Needed: the driving gear that turns a robot's neck, mounted on a small servo.
- It meshes with an aluminium gear of 48 teeth, module 1, 20° pressure angle, 7 mm wide, at 36 mm centres. That gear's teeth are thinned by 0.15 mm. The servo's screws sit in slots, which let the centres be set up to 0.6 mm either way.
- Servo horn: a centring boss 7.94 mm across and 0.8 mm high, and four M2 threads, 4 mm deep, on a 16 mm circle.
- The gear stands on the horn, level with its mate. Parts of the neck sweep past 2.3 mm above the mate's top face.
- Peak torque at the neck is 3.7 N m.
- The neck should turn quietly, with little play. The gears are greased.
- 20 a year.

Centres of 36 mm with 48 teeth of module 1 leave 24 teeth for this gear, a 2:1 reduction. At the peak it carries 1.85 N m, or 154 N at its 12 mm pitch radius. With a form factor of 0.34, the teeth see 154 / (7 × 1 × 0.34) = 65 MPa, which brass C360 takes easily. Brass also runs well on aluminium, where two aluminium gears could gall.

It is turned from rod and hobbed, 7 mm wide like its mate, with 0.15 mm taken off each tooth for backlash. With the mate's 0.15 mm that makes 0.3 mm of play at 36 mm centres, or 0.7° at the neck, which is more than it should have. So the servo is slid 0.15 mm closer in its slots when the gears are fitted: that takes up 2 × 0.15 × tan 20° = 0.11 mm, which leaves 0.19 mm, or 0.45°, and still 0.1 mm between tooth tips and roots.

- An 8 mm bore centres it on the horn's boss.
- Four 2.4 mm holes take the M2 screws. Their heads sink into counterbores 4.2 mm wide and 2 mm deep, so nothing reaches the neck above. These stop 0.65 mm inside the tooth roots.

The model, in build123d:

```python
"""Yaw pinion."""

import math
from build123d import *

CLEAR = {2: 2.4, 2.5: 2.9, 3: 3.4, 4: 4.5, 5: 5.5, 6: 6.6}
HORN_PCD = 16
HORN_PILOT = 8
MODULE = 1
PINION_TEETH = 24
GEAR_W = 7
BACKLASH = 0.15
MID = Align.CENTER
MAX = Align.MAX
HANGING = (MID, MID, MAX)
CUT = Mode.SUBTRACT


def sin(deg):
    return math.sin(math.radians(deg))


def cos(deg):
    return math.cos(math.radians(deg))


def ring(diameter, count, start=45):
    return [(diameter / 2 * cos(start + 360 * k / count), diameter / 2 * sin(start + 360 * k / count)) for k in range(count)]


def hole(places, d, depth):
    with Locations(*places):
        Cylinder(d / 2, depth, align=HANGING, mode=CUT)


def gear_outline(teeth):
    """Involute teeth of 20 degrees, the first on x."""
    pitch_r = MODULE * teeth / 2
    base_r, root_r, tip_r = pitch_r * cos(20), pitch_r - 1.25 * MODULE, pitch_r + MODULE
    involute = lambda r: math.degrees(math.tan(a := math.acos(min(base_r / r, 1))) - a)
    half = lambda r: math.degrees((math.pi * MODULE / 2 - BACKLASH) / 2 / pitch_r) + involute(pitch_r) - involute(r)
    radii = (root_r, pitch_r - MODULE / 2, pitch_r, pitch_r + MODULE / 2, tip_r)
    flank = [(r, -half(r)) for r in radii] + [(r, half(r)) for r in radii[::-1]]
    with BuildSketch() as sketch:
        with BuildLine():
            for k in range(teeth):
                tooth = [(r * cos(a + 360 * k / teeth), r * sin(a + 360 * k / teeth)) for r, a in [*flank, (root_r, 360 / teeth - half(root_r))]]
                Spline(*tooth[:5])
                Line(*tooth[4:6])
                Spline(*tooth[5:10])
                Line(*tooth[9:])
        make_face()
    return sketch.sketch


HORN_BOLTS = ring(HORN_PCD, 4)
PINION_COUNTERBORE, PINION_SINK = 4.2, 2  # the screws' heads lie flush, as neck bracket and collar swing over them

with BuildPart() as pinion:
    extrude(gear_outline(PINION_TEETH), amount=GEAR_W)
    hole([(0, 0, GEAR_W)], HORN_PILOT, GEAR_W)
    hole([(*at, GEAR_W) for at in HORN_BOLTS], CLEAR[2], GEAR_W)
    hole([(*at, GEAR_W) for at in HORN_BOLTS], PINION_COUNTERBORE, PINION_SINK)

result = pinion.part
```
